Four of these guide the lifting deck of a cart robot through 50 mm of travel and keep it level. Depths are measured down from the underside of the deck's 10 mm carriage plate, which has a 16 mm seat right through it for each. A 3 mm steel flange lies on the plate, with an 11 mm hole over each seat, and takes the head and washer of an M10 screw from above. A flat ground ring, 46 mm outside, 16.3 mm inside and 4 mm thick, lies between plate and part. The fixed guide bush has a 25.06 mm bore, is 105 mm long and PTFE-lined; it spans 55 to 160 mm with the deck up and 5 to 110 mm with it down. A stop collar, 35 mm across, is to be held under the lower end by an M8 countersunk screw. An uneven load under braking bends each one with about 83 N m. The volume is 800 a year.

A PTFE liner wants a hard, smooth partner, so I buy ground, hardened 25 mm shafting and machine only its ends. The running surface stays as delivered. At 83 N m it sees 54 MPa in bending.

The body is 157 mm long, from the ring to 161 mm below the plate. The bush is therefore filled over its whole length at both ends of the stroke, with 1 mm to spare.

At the top a 16 mm spigot, 10 mm long, passes the ring and stands 6 mm deep in the plate. It only centres the post; the shoulder around it squares the post on the ring. To keep that shoulder closed, the screw must pull with 83 N m / 4.4 mm = 18.9 kN. An M10 gives about 25 kN. Its thread is 26 mm deep, so it reaches 16 mm past the thin spigot into the full body.

The lower end has an M8 thread, 18 mm deep, for the collar.

The part in CadQuery (millimetres):

```python
"""Guide post. z = 0 is its lower end, and the carriage plate's underside is at z = 161; POST_Z and CARRIAGE_Z are heights above the floor."""

import cadquery as cq

POST_D = 25
POST_Z = 85
POST_SEAT = 16
STOP_RING_T = 4
CARRIAGE_Z = 246

c = 0.5  # lead-in on every edge that stands out

POST_L, POST_SPIGOT = CARRIAGE_Z - STOP_RING_T - POST_Z, STOP_RING_T + 6
POST_THREADS = {1: (10, 26), -1: (8, 18)}

(upper, upper_depth), (lower, lower_depth) = POST_THREADS.values()

post = (
    cq.Workplane("XY")
    .circle(POST_D / 2)
    .extrude(POST_L)
    .faces("<Z or >Z")
    .edges()
    .chamfer(c)
    .faces(">Z")
    .workplane()
    .circle((POST_SEAT - 0.03) / 2)
    .extrude(POST_SPIGOT)
    .faces(">Z")
    .edges()
    .chamfer(c)
)
post = post.faces("<Z").workplane().hole(lower, lower_depth)
post = post.faces(">Z").workplane().hole(upper, upper_depth)

result = post
```
